The front of a toy dog's muzzle needs a nose piece, which also offers a place under the chin to hang extras.

- Muzzle plate: its front face is the datum. Two holes lie one above the other, 12 mm apart, and the plate's lower edge is 5.9 mm below the lower hole.
- The piece is held by the toy's push-in rivets through both holes. Each rivet needs a 7 mm hole through a 1.9 mm land, with a recess 9.2 mm wide and 2 mm deep on either side.
- For the extras there is to be one more such hole with its axis vertical. It lies in the plane of the muzzle's front face, with its lower mouth 12 mm below the lower hole's centre.
- It is handled by children from eight and gets knocked when the dog tips forward.
- 20,000 a year, one in each kit.

Two directions of hole make this an L: a flat bar on the muzzle, 5.9 mm thick and 11.8 mm wide, with a lug across its lower end. A 5.9 mm lug gives the vertical hole its 1.9 mm land between two recesses. It fits under the muzzle plate with 0.2 mm to spare. Behind the face the lug is rounded about its hole, and the bar's edges along its sides and top have a 0.4 mm radius.

I mould it in ABS, opening along the bar's two holes, with one slide from below for the lug's hole. The lug's upper recess is the difficulty. Its front half lies inside the bar, where neither the slide nor the main opening could form it. So I let that recess break out through the front as a rectangular window, which a blade in the mould forms on the normal opening stroke. This costs a visible opening in the nose but saves a second slide. It also costs strength: beside the window the lug hangs on two posts, each 1.0 to 1.2 mm wide and 5.9 mm deep. Together they have a section modulus of about 12.6 mm³, so at 40 MPa they bear some 80 N pushing back on the lug's lower edge, 6 mm below the window's top. Whether a fall on the nose stays under that is still to be tried on the first mouldings.

The model, in build123d:

```python
"""Nose. Two holes in a bar, and a third in a lug across its end.
z = 0 is the muzzle's front face, with z to the front; y runs up from the lug's lower face."""

import math
from functools import cache
from build123d import *

PITCH = 12
THICK = 5.9
EDGE = 5.9  # hole centre to the rim
EDGE_R = 0.4
HOLE = 7
RECESS_D = 9.2  # at its floor
RECESS = 2  # in each face; it hides a rivet's flange, its barb, or a neighbour's head
RECESS_DRAFT = 3
LAND = THICK - 2 * RECESS
SOCKET = RECESS + LAND  # from a face to where the barb catches
SMALL_HOLE = 4
SMALL_CHAMFER = 0.3
MARK_D, MARK_DEPTH, MARK_OFF = 2.6, 0.1, 3.4  # round flats between the holes, and how far they lie off the row
DRAFT = 1
WALL_DRAFT = 0.5  # deep walls and cores
LOW = (Align.CENTER, Align.CENTER, Align.MIN)
HIGH = (Align.CENTER, Align.CENTER, Align.MAX)


def slope(length, angle=WALL_DRAFT):
    return length * math.tan(math.radians(angle))


def heading(start, end):
    return math.degrees(math.atan2(end.Y - start.Y, end.X - start.X))


def turned(*points):
    """The body of revolution about z of an outline of (radius, z)."""
    with BuildPart() as body:
        with BuildSketch(Plane.XZ):
            Polygon(*points, align=None)
        revolve(axis=Axis.Z)
    return body.part


def drafted(outline, plane, amount, angle=WALL_DRAFT, mode=Mode.ADD):
    """Extrudes an outline from a plane; it narrows on its way."""
    face = (plane * outline).face()
    return extrude(face, abs(amount), dir=plane.z_dir * math.copysign(1, amount), taper=angle, mode=mode)


def box_outline(xs, ys, radius=0):
    with BuildSketch() as outline:
        with Locations((sum(xs) / 2, sum(ys) / 2)):
            Rectangle(abs(xs[1] - xs[0]), abs(ys[1] - ys[0]))
        if radius:
            fillet(outline.vertices(), radius)
    return outline.sketch


@cache
def recess(depth=RECESS):
    """Cutter for the recess round a hole; the face is z = 0."""
    return turned((0, 0), (RECESS_D / 2 + slope(depth, RECESS_DRAFT), 0), (RECESS_D / 2, -depth), (0, -depth))


@cache
def rivet_hole():
    """Cutter for the kit's hole in a plate that lies on z = 0."""
    with BuildPart() as cutter:
        Cylinder(HOLE / 2, THICK, align=LOW)
        with Locations(Pos(Z=THICK), Rot(X=180)):
            add(recess())
    return cutter.part


@cache
def small_hole():
    """Cutter for the small hole, which has draft from both faces."""
    r, c = SMALL_HOLE / 2 + slope(THICK / 2, DRAFT), SMALL_CHAMFER
    return turned((0, 0), (r + c, 0), (r, c), (SMALL_HOLE / 2, THICK / 2), (r, THICK - c), (r + c, THICK), (0, THICK))


def perforate(holes, small_holes=(), plane=Plane.XY):
    with Locations(*[plane * Pos(*at) for at in holes]):
        add(rivet_hole(), mode=Mode.SUBTRACT)
    if small_holes:
        with Locations(*[plane * Pos(*at) for at in small_holes]):
            add(small_hole(), mode=Mode.SUBTRACT)


def marks(places):
    with Locations(*[(x, y, THICK) for x, y in places]):
        Cylinder(MARK_D / 2, MARK_DEPTH, align=HIGH, mode=Mode.SUBTRACT)


def rim(holes):
    """A plate's outline: EDGE outside its outer holes."""
    with BuildSketch() as outline:
        if len(holes) == 2:
            with Locations((Vector(holes[0]) + Vector(holes[1])) / 2):
                SlotCenterToCenter(math.dist(*holes), 2 * EDGE, rotation=heading(*map(Vector, holes)))
        else:
            Polygon(*holes, align=None)
            offset(amount=EDGE)
    return outline.sketch


def slab(outline):
    """A plate's blank, with draft and rounded edges."""
    with BuildPart() as blank:
        drafted(outline, Plane.XY, THICK, DRAFT)
        fillet(blank.faces().filter_by(Plane.XY).edges(), EDGE_R)
    return blank.part


with BuildPart() as nose:
    add(slab(rim([(0, -PITCH), (0, 2 * PITCH)])))
    split(bisect_by=Plane.XZ, keep=Keep.BOTTOM)
    with BuildSketch(Plane.XZ):
        Circle(EDGE - slope(EDGE_R, DRAFT))
        split(bisect_by=Plane.XZ.offset(-EDGE_R), keep=Keep.TOP)
    extrude(amount=-THICK)
    perforate([(0, PITCH), (0, 2 * PITCH)])
    perforate([(0, 0)], plane=Plane.XZ.offset(-THICK))
    lean = slope(THICK)  # the lug's inner recess opens as a window in the front
    half = RECESS_D / 2 + slope(RECESS, RECESS_DRAFT) + lean
    drafted(box_outline((-half, half), (SOCKET - lean, THICK + lean)), Plane.XY.offset(THICK), -THICK, mode=Mode.SUBTRACT)
    marks([(-MARK_OFF, 1.5 * PITCH), (-MARK_OFF, SOCKET / 2), (MARK_OFF, SOCKET / 2)])

result = nose.part
```
